One of a satellite's particle instruments looks out through a round head built up in storeys on the wall. This ring is the storey between the base cup and the ring with the entrance holes.

- Below: the base cup, 180 mm outside, 172 mm bore, with a flat rim.
- Above: the entrance ring, 196 mm outside, with a spigot 171.9 mm in diameter and 4 mm long.
- The upper ring's seat must lie 20 mm above the cup's rim, so that its holes are level with the instrument's own entrance.
- The instrument's snout, 66 mm in diameter, passes up the middle.
- The storeys are bonded with conductive epoxy and must centre themselves.
- Outside surface black and earthed.
- One a year.

A single round piece with fits at both ends is lathe work. It is turned from thick 6061-T6 tube in two chuckings and painted outside with conductive black paint. The spigot, the upper bore and both seats stay bare, so that the epoxy earths the ring and its paint with it.

A spigot 171.9 mm in diameter and 4 mm long drops into the base cup's 172 mm bore. The 0.05 mm left all round centres the ring and holds a thin film of epoxy. The top repeats the 172 mm bore for the next ring's spigot. The faces that carry the storeys are 20 mm apart, which sets the entrance height.

Inside, the lower part narrows to 164 mm. This gives the spigot a wall of about 4 mm and leaves the snout far clear. The bore opens to 172 mm from 6 mm up, so the upper spigot, 4 mm long, can't touch bottom before its shoulder seats.

The outside is 208 mm, with 1 mm chamfers. At that diameter the ring weighs about 0.64 kg.

CAD program (CadQuery, mm):

```python
"""Drum collar."""

import cadquery as cq

HEAD_SPIGOT = 4
COLLAR_D = 208
COLLAR_H = 20
DRUM_BORE = 172


def make_drum_ring(d, height):
    """One storey of the black drum; its spigot sits in the storey below."""
    r, inside = d / 2, DRUM_BORE / 2
    return (
        cq.Workplane("XZ")
        .polyline([
            (inside - 4, -HEAD_SPIGOT),
            (inside - 0.55, -HEAD_SPIGOT),
            (inside - 0.05, 0.5 - HEAD_SPIGOT),
            (inside - 0.05, 0),
            (r - 1, 0),
            (r, 1),
            (r, height - 1),
            (r - 1, height),
            (inside, height),
            (inside, 6),
            (inside - 4, 6),
        ])
        .close()
        .revolve(360, (0, 0, 0), (0, 1, 0))
    )


result = make_drum_ring(COLLAR_D, COLLAR_H)
```
